A small classroom robot arm stands on two of these, back to back and screwed together through their backs. Measure from that common back plane and from the bench.
- On top, at mid-length and 31 mm from the back plane, one of the two carries the arm's first servo bracket, on four M3 screws with nuts on a 14 mm circle.
- That joint passes on a tilting moment of 0.72 N m from any side, and about 5 N of weight.
- The arm tips when it reaches out, so the base is held to the bench by M5 screws with 15 mm washers near its corners. They are driven from above with a straight screwdriver.
- Room for each piece: 55 mm out from the back plane, 110 mm long, 35 mm high.
- Pupils handle it, indoors.
- 3,000 a year, at low cost.

The piece needs a top to bolt to, a bottom to screw down, and space between them for nuts and screws. A channel gives all three from one blank: 2 mm 5052, laser-cut, with two 43 mm decks on a 29 mm web, 90 mm long. The decks are too deep for a brake's punch at this spacing, so they are formed over a mandrel.

The 25 mm between decks lets an M5 screw and its washer slip in from the side. The 8 mm holes in the two decks line up, so the driver reaches through the upper one. Each hole has four M3 holes round it on a 14 mm circle, and this group repeats at 34 mm along decks and web. One pattern serves the servo bracket and the joint between the backs.

The deck's root is 27 mm from the middle of the bracket's four screws, so the weight adds 5 x 0.027 = 0.14 N m to the 0.72 when the arm leans outward. There 0.86 N m acts on 90 x 2 mm: 860 / 60 = 14 MPa, and 43 if only a third of the width works. The sheet yields at about 160 or more. Deck corners are rounded to 5 mm, and the piece is tumbled and anodised.

The model, in CadQuery:

```python
"""Base channel. The web's back on z = 0, its length along x.
Height runs along y, with the bench at y = -14.5; the piece is the same either way up."""

import cadquery as cq

SHEET = 2
BEND_R = 2                   # least inside radius of 5052-H32
HUB_HOLE = 8                 # lets the bench screws' driver through
HOLE_CIRCLE = 14             # as in the servo bracket
M3_HOLE = 3.2
BASE_L, BASE_H, DECK_W, DECK_R = 90, 29, 43, 5
DECK_GROUP, GROUP_PITCH = 31, 34     # hole groups from the web, and along it
DECK_SINGLE = 14
ON_XY_PLANE = (True, True, False)


def row(count, pitch):
    return [(k - (count - 1) / 2) * pitch for k in range(count)]


def hole_groups(plane, centres):
    """The system's hole group: four screw holes round a hub hole."""
    r = HOLE_CIRCLE / 2
    screws = [(x + dx, y + dy) for x, y in centres for dx, dy in ((r, 0), (0, r), (-r, 0), (0, -r))]
    return (
        cq.Workplane(plane)
        .pushPoints(centres).circle(HUB_HOLE / 2)
        .pushPoints(screws).circle(M3_HOLE / 2)
    )


groups = row(3, GROUP_PITCH)

inside = (
    cq.Workplane("XY", origin=(0, 0, SHEET))
    .box(BASE_L, BASE_H - 2 * SHEET, DECK_W, centered=ON_XY_PLANE)
    .edges("|X and <Z").fillet(BEND_R)
)
deck_holes = (
    hole_groups("XZ", [(x, DECK_GROUP) for x in groups])
    .pushPoints([(x, DECK_GROUP + HOLE_CIRCLE / 2) for x in (-DECK_SINGLE, DECK_SINGLE)])
    .circle(M3_HOLE / 2)
    .extrude(BASE_H, both=True)
)
web_holes = hole_groups("XY", [(x, 0) for x in groups]).extrude(SHEET)    # the web's groups

result = (
    cq.Workplane("XY")
    .box(BASE_L, BASE_H, DECK_W, centered=ON_XY_PLANE)
    .edges("|X and <Z").fillet(BEND_R + SHEET)
    .cut(inside)
    .edges("|Y and >Z").fillet(DECK_R)
    .cut(deck_holes)
    .cut(web_holes)
)
```
